Hold down the rear of a micro gearmotor in its cradle. The motor's can is 12 mm wide and 10 mm high, with a flat top about 6.4 mm wide. Two posts stand level with that top, one on each side, 17.4 mm apart, and are cored for 2.2 mm thread-forming screws with 4.2 mm heads. A push on the cam at the motor's front levers its rear upward with up to 15 N. The motor must come out again for repair. The setting is dry, inside a toy, and 10,000 are needed a year.

Because posts and motor top are level, a flat bar does the job. It is moulded in ABS, 5.4 mm wide and 1.8 mm thick, with round ends and two 2.5 mm holes at 17.4 mm.

The load case is bending: 15 N at mid-span gives 15 × 17.4 / 4 = 65 N mm. The plain bar would see 65 / 2.9 = 22 MPa. Two ribs, 1.2 mm high along the top edges, bring that down to about 15 MPa and, more usefully, stiffen the bar so that it keeps its grip on the motor.

The ribs are 12 mm long and stop 0.6 mm short of the screw heads. With a flat underside and everything else rising from it, the strap comes out of a simple two-part mould. Two screws free the motor once the parts above it are out.

The part in FreeCAD (millimetres):

```python
"""Motor strap."""

import FreeCAD as App
import Part
from FreeCAD import Vector
from math import radians, tan

DRAFT = 0.6
SIDES = (1, -1)  # the bar's long edges, at +x and -x
CLEAR_22 = 2.5
LIFT_W = 12
STRAP_SCREWS = 17.4
STRAP_W = 5.4
STRAP_T = 1.8


def lean(height, draft=DRAFT):
    return abs(height) * tan(radians(draft))


def pad(x0, x1, y0, y1, root, tip, draft=DRAFT):
    """A drafted block from z = root to z = tip, with these edges at its tip."""
    grown = lean(tip - root, draft)
    x0, x1 = sorted((x0, x1))
    y0, y1 = sorted((y0, y1))
    sections = []
    for z, g in ((root, grown), (tip, 0)):
        corners = [
            Vector(x0 - g, y0 - g, z),
            Vector(x1 + g, y0 - g, z),
            Vector(x1 + g, y1 + g, z),
            Vector(x0 - g, y1 + g, z),
        ]
        sections.append(Part.makePolygon(corners + corners[:1]))
    return Part.makeLoft(sections, True, True)


r = STRAP_W / 2
h = STRAP_SCREWS / 2
outline = Part.Wire([
    Part.LineSegment(Vector(r, -h, 0), Vector(r, h, 0)).toShape(),
    Part.Arc(Vector(r, h, 0), Vector(0, h + r, 0), Vector(-r, h, 0)).toShape(),
    Part.LineSegment(Vector(-r, h, 0), Vector(-r, -h, 0)).toShape(),
    Part.Arc(Vector(-r, -h, 0), Vector(0, -h - r, 0), Vector(r, -h, 0)).toShape(),
])
strap = Part.Face(outline).extrude(Vector(0, 0, STRAP_T))
for y in (-h, h):
    strap = strap.cut(Part.makeCylinder(CLEAR_22 / 2, STRAP_T + 2, Vector(0, y, -1)))
for s in SIDES:
    strap = strap.fuse(
        pad(s * (STRAP_W / 2 - 1.2), s * (STRAP_W / 2 - 0.1), -LIFT_W / 2, LIFT_W / 2, STRAP_T, STRAP_T + 1.2)
    )

result = strap.removeSplitter()
Part.show(result)
```
